- Seals and grips three motor leads where they leave a cast end cover.
- Slot in the cover: 17 mm wide at its floor and 17.4 mm at the top, 7 mm high, 6.5 mm through the wall, open on top until the motor frame closes its outer 4.3 mm.
- Each side of the slot has a groove 2 mm wide at the floor and 2.4 mm at the top, 1.2 mm deep, centred 2.8 mm from the outer face.
- Leads: three, 1.8 mm across, side by side at 3.2 mm pitch, 3.5 mm above the slot's floor. Inside, they are laced to the winding.
- The leads may be tugged during service.
- Oil mist, dust, damp cloths; the casing may pass 100 °C.
- 4,000 a year.

A flat metal face closes the outer 4.3 mm of the slot, so the block can seal there by being too tall for it. It is 8.4 mm high in a 7 mm slot. Closing the joint squeezes that part by 1.4 mm, or 17%, which presses it on the slot and tightens the three 1.8 mm holes on the leads.

NBR stands oil, but its life at this heat is to be tested. Moulding gives the holes and side tongues in one step. The tongues are 2 mm wide and 1.2 mm proud. They sit in the grooves, so a pull on the leads does not draw the block out. The leads themselves are held only by the squeezed rubber. At about 0.6 MPa on the 24 mm² of each lead under the metal face, with friction of 0.5, that is some 7 N a lead. A harder tug slides the lead and is left to the lacing on the winding, so a pull test on the closed joint must show that the lacing holds.

The section is the same over the full height apart from the holes, so the block slides straight down into the slot.

CAD program (CadQuery, mm):

```python
"""Grommet. z runs through the wall from its outer face; the flat bottom lies on y = 0."""

import cadquery as cq

GROMMET_WIDTH, GROMMET_HEIGHT, GROMMET_DEPTH, GROMMET_SQUEEZE = 17, 7, 6.5, 1.4
TONGUE_WIDTH, TONGUE_PROUD, TONGUE_AT = 2, 1.2, 2.8
LEAD, LEAD_PITCH = 1.8, 3.2

height = GROMMET_HEIGHT + GROMMET_SQUEEZE
tongue = (
    cq.Workplane("XY", origin=(0, height / 2, TONGUE_AT))
    .box(GROMMET_WIDTH + 2 * TONGUE_PROUD, height, TONGUE_WIDTH)
)
leads = (
    cq.Workplane("XY", origin=(0, GROMMET_HEIGHT / 2, 0))
    .pushPoints([(-LEAD_PITCH, 0), (0, 0), (LEAD_PITCH, 0)])
    .circle(LEAD / 2)
    .extrude(GROMMET_DEPTH)
)
grommet = (
    cq.Workplane("XY", origin=(0, height / 2, 0))
    .box(GROMMET_WIDTH, height, GROMMET_DEPTH, centered=(True, True, False))
    .union(tongue)
    .cut(leads)
)

result = grommet
```
